Design the piece that holds a robot's idler axle on the hull wall and lets it slide to tension a rubber track. The axle is a 20.04 mm steel pin with a collar 24 across and 3 thick at its wall end, to be pressed in for good. From its normal position it must move 10 mm towards the drive end and 4 away. The wall has four closed M5 nuts, at ±16 along and ±44 up and down from a point 3 mm nearer the drive end than the axle. A jack screw pushes at axle height, 9 from the wall. The wheel's middle is 112 from the wall and takes 1,300 N in a kerb drop. From 14 out, a turning pulley with a 138 mm cavity surrounds the piece, and bolt heads turn inside it from 40 out. Outdoors, 40 a year.

The kerb load makes 1,300 N x 0.112 m = 146 Nm at the wall. The block is therefore tall, 104 mm. The wheel is pushed up, so the block tips about its upper edge and each lower screw takes 146 / (2 x 0.096), or about 760 N, which an M5 holds easily.

It is milled from 6061-T6, 60 x 104 x 21, almost entirely from the back in one holding. The 20 mm bore grips the axle over 17.5 mm. A 25 x 3.5 counterbore takes the collar, so the axle can't be pulled out towards the wheel and the back stays flat on the wall.

Four slots, 5.5 wide with 14 mm of travel, give the 10 and 4 mm. The corners have a 6 mm radius and lie 58 from the axle, well inside the pulley's cavity. Four 22 mm holes take out some 86 g and leave solid metal at axle height, where the jack screw pushes.

CAD program (FreeCAD, mm):

```python
"""Tension block. Its back lies on the wall at z = 0, with the axle at the origin. The wheel and the pulley have windows through which a key reaches the four screws; both turn by hand once the brake in the track's drive motor is lifted."""

import FreeCAD as App
import Part
from FreeCAD import Vector

CLEAR = {3: 3.4, 4: 4.5, 5: 5.5, 6: 6.6, 8: 8.4}
TENSION_BLOCK = (60, 104, 21)
STUB_SEAT = 20
STUB_CBORE = (25, 3.5)
TENSION_SLOTS = [(x, y) for x in (-16, 16) for y in (-44, 44)]
TENSION_TRAVEL = 14
TENSION_CORNER = 6
TENSION_HOLES, TENSION_HOLE = [(x, y) for x in (-15, 15) for y in (-25, 25)], 22
CENTRE = [(0, 0)]


def holes(points, d, depth):
    return [Part.makeCylinder(d / 2, depth, Vector(x, y, 0)) for x, y in points]


def slot(x, y, travel, d, depth):
    a, r = travel / 2, d / 2
    outline = [
        Part.LineSegment(Vector(x - a, y - r, 0), Vector(x + a, y - r, 0)),
        Part.Arc(Vector(x + a, y - r, 0), Vector(x + a + r, y, 0), Vector(x + a, y + r, 0)),
        Part.LineSegment(Vector(x + a, y + r, 0), Vector(x - a, y + r, 0)),
        Part.Arc(Vector(x - a, y + r, 0), Vector(x - a - r, y, 0), Vector(x - a, y - r, 0)),
    ]
    wire = Part.Wire([c.toShape() for c in outline])
    return Part.Face(wire).extrude(Vector(0, 0, depth))


length, width, height = TENSION_BLOCK
block = Part.makeBox(length, width, height, Vector(-length / 2, -width / 2, 0))
block = block.makeFillet(TENSION_CORNER, [e for e in block.Edges if e.BoundBox.ZLength > height / 2])

cuts = holes(CENTRE, STUB_SEAT, height)
cuts += [slot(x, y, TENSION_TRAVEL, CLEAR[5], height) for x, y in TENSION_SLOTS]
cuts += holes(CENTRE, *STUB_CBORE)
cuts += holes(TENSION_HOLES, TENSION_HOLE, height)
for c in cuts:
    block = block.cut(c)

result = block.removeSplitter()
Part.show(result)
```
